This piece seals and cushions the two vanes of an air actuator's steel shaft. Datum: shaft axis and chamber middle.

The steel has a 24 mm hub and two opposed vanes, 4 mm thick, 40 mm long and 51 mm over the tips, with four 3.5 mm holes at 22 mm radius and ±11 mm height. The hub is as long as the vanes, and beyond it the shaft is 21 mm thick. R10 fillets join the vanes to the hub and run out 18.4 mm from the axis. It turns in a 54 mm bore, 44 mm long, whose floor corners are R2.5. Each floor has a central hole, 21.8 mm over its chamfer. Fixed stoppers reach in to 12.3 mm radius.

The stoppers' faces meet the vanes 3 mm from the vane's middle plane and stop about 0.1 J; air must still get behind a vane at rest there. Pressure is up to 1.0 MPa from either side, 1.5 at proof, in greased, dry air at 5 to 60 °C. The shaft floats 0.2 mm each way. Drag must be low. We build 6,000 actuators a year.

Nitrile suits grease and this temperature range. I press it straight onto the primed steel, where it bonds and also runs through the four holes, so the two faces hold each other.

For low drag the lip is only 1.2 mm wide, bevelled to a 0.3 mm crown. It is squeezed 0.25 mm in the bore and 0.3 mm at each floor, so 0.2 mm of float still leaves 0.1 mm. Elsewhere the rubber stands 0.3 mm off the bore.

A collar round each end of the hub closes the lip into one loop. Its face is relieved inside, so that only a ring from 22.4 to 23.6 mm presses on the floor, clear of the hole's chamfer.

Bumpers 1 mm thick start at 18.5 mm radius. A 4 mm gap between them lets air in behind a resting vane. The mould parts in the vanes' plane, along the lip's crown, so the flash there has to be removed and inspected. The mould's halves can't draw out of the collars' 0.5 mm deep relief, which faces along the shaft, so a loose steel ring at each end forms it and slides off the shaft once the mould is open. The ring meets the halves at the 22.4 mm edge of the collar's pressing face, so flash has to be removed and inspected there too.

The part in build123d (millimetres):

```python
"""Vane rubber. Bonded onto both vanes and anchored through them: two bumpers on each face, and one unbroken lip along tips and ends and round the shaft."""

from functools import cache
from build123d import *

BLOCK_A, BLOCK_B = 25, 23
BOSS_H = 11
CHAMFER = 0.5
BORE_D, CHAMBER_L = 54, 44  # for 11.8 N m at 0.5 MPa after the seals' drag
FLOOR_R = 2.5
END_WALL = (BLOCK_A + BLOCK_B - CHAMBER_L) / 2 + BOSS_H
BEARING_BORE = 12
BEARING_D = 21
BEARING_W = 5
END_PLAY = 0.1  # 0.05 to 0.39 with seat depths to +-0.02, ground shoulders to +-0.01 and rings to 0/-0.12
RELIEF_DEPTH = 0.5
SEAL_BORE_L = 6
LONG_D, LONG_L = 11.99, 39.5  # 12 g6
SHORT_D, SHORT_L = 11.9, 19.5  # h9
HUB_D, LAND_D, SHOULDER_D = 24, BEARING_D, 14
LAND_LEAD, LAND_LEAD_L = 0.6, 1.5  # lead-in for the O-ring
VANE_T, VANE_R, VANE_L = 4, 25.5, 40  # steel core
ROOT_R = 10  # lets one cutter's side finish the hub as a true cylinder from vane to vane
BUMPER_T, BUMPER_FROM = 1, 18.5  # rubber on the vanes' faces
ANCHOR_D, ANCHOR_R, ANCHOR_Z = 3.5, 22, 11  # holes through which the rubber joins the bumpers of both faces
START_GROOVE_W = 4  # lets air behind a vane that lies on its stopper
LIP_W, LIP_EDGE, LIP_GAP, LIP_SQUEEZE = 1.2, 0.45, 0.3, 0.25  # a narrow crown in nitrile of 70 Shore A, for low drag
END_GAP, END_SQUEEZE = 0.5, 0.3  # at the floors, where the shaft floats 0.2 each way at most
COLLAR_D, COLLAR_BORE, COLLAR_RELIEF = 23.6, 22.4, 0.5  # the collars' faces press on the flat floor only, and bulge clear of the stoppers
BOSS_FACE = CHAMBER_L / 2 + END_WALL
LONG_TIP, SHORT_TIP = BOSS_FACE + LONG_L, BOSS_FACE + SHORT_L
BEARING_Z = CHAMBER_L / 2 + SEAL_BORE_L
SHOULDER, SEAT_END = BEARING_Z - END_PLAY / 2, BEARING_Z + BEARING_W + 1
STOP_OFFSET = VANE_T / 2 + BUMPER_T


def corners(x, y):
    return [(x / 2, y / 2), (-x / 2, y / 2), (-x / 2, -y / 2), (x / 2, -y / 2)]


ANCHOR_SPOTS = corners(2 * ANCHOR_R, 2 * ANCHOR_Z)
STANDING = (Align.CENTER, Align.CENTER, Align.MIN)
HANGING = (Align.CENTER, Align.CENTER, Align.MAX)


def half_section(*points):
    """A closed outline of (radius, z), to revolve about z."""
    with BuildSketch(Plane.XZ) as section:
        Polygon(*points, align=None)
    return section.sketch


def from_below(spots, z=0):
    return [Pos(x, y, z) * Rot(180, 0, 0) for x, y in spots]


def shaft_end(d, tip):
    """One end of the shaft from its tip inward: end, bearing seat, shoulder, seal land."""
    seat, land, step = BEARING_BORE / 2, LAND_D / 2, SHOULDER - RELIEF_DEPTH
    return [(d / 2 - CHAMFER, tip), (d / 2, tip - CHAMFER), (d / 2, SEAT_END + CHAMFER), (seat, SEAT_END), (seat, SHOULDER),
            (SHOULDER_D / 2, SHOULDER), (SHOULDER_D / 2 + RELIEF_DEPTH, step),
            (land - LAND_LEAD, step), (land, step - LAND_LEAD_L), (land, VANE_L / 2)]


@cache
def plain_shaft():
    """Shaft, hub and two vanes, without flats, keyway and holes."""
    with BuildPart() as shaft:
        with BuildSketch() as rotor:
            Circle(VANE_R)
            Rectangle(2 * VANE_R, VANE_T, mode=Mode.INTERSECT)
            Circle(HUB_D / 2)
            fillet([v for v in rotor.vertices() if abs(v.X) < HUB_D / 2 and abs(abs(v.Y) - VANE_T / 2) < 1e-3], ROOT_R)
        extrude(amount=VANE_L / 2, both=True)
        short = [(r, -z) for r, z in reversed(shaft_end(SHORT_D, SHORT_TIP))]
        revolve(half_section((0, LONG_TIP), *shaft_end(LONG_D, LONG_TIP), *short, (0, -SHORT_TIP)), Axis.Z)
    return shaft.part


def drum(radius, length, edge):
    """A cylinder with rounded rims, to trim what lies in the chamber."""
    with BuildPart() as room:
        Cylinder(radius, length)
        fillet(room.edges().filter_by(GeomType.CIRCLE), edge)
    return room.part


lip_r, lip_l, pad_l = BORE_D / 2 + LIP_SQUEEZE, CHAMBER_L + 2 * END_SQUEEZE, (CHAMBER_L - START_GROOVE_W) / 2
with BuildPart() as lip:
    with BuildSketch(Plane.XZ):
        RectangleRounded(2 * lip_r, lip_l, FLOOR_R + LIP_SQUEEZE)
    extrude(amount=LIP_W / 2, both=True)
    chamfer([e for e in lip.edges() if abs(e.center().Y) > LIP_W / 4], LIP_EDGE)
with BuildPart() as rubber:
    Box(BORE_D, VANE_T, CHAMBER_L)
    with Locations(*[(x, 0, z) for x, z in corners(BUMPER_FROM + BORE_D / 2, START_GROOVE_W + pad_l)]):
        Box(BORE_D / 2 - BUMPER_FROM, 2 * STOP_OFFSET, pad_l)
    add(drum(BORE_D / 2 - LIP_GAP, CHAMBER_L - 2 * END_GAP, FLOOR_R - LIP_GAP), mode=Mode.INTERSECT)
    add(lip.part)
    with Locations(Pos(0, 0, VANE_L / 2), *from_below([(0, 0)], -VANE_L / 2)):
        Cone(HUB_D / 2, COLLAR_D / 2, (lip_l - VANE_L) / 2, align=STANDING)
    with Locations(Pos(0, 0, lip_l / 2), *from_below([(0, 0)], -lip_l / 2)):
        Cone(COLLAR_BORE / 2 - COLLAR_RELIEF, COLLAR_BORE / 2, COLLAR_RELIEF, align=HANGING, mode=Mode.SUBTRACT)
    add(plain_shaft(), mode=Mode.SUBTRACT)
    with Locations(*[Plane.XZ * Pos(x, z) for x, z in ANCHOR_SPOTS]):
        Cylinder(ANCHOR_D / 2, VANE_T)

result = rubber.part
```
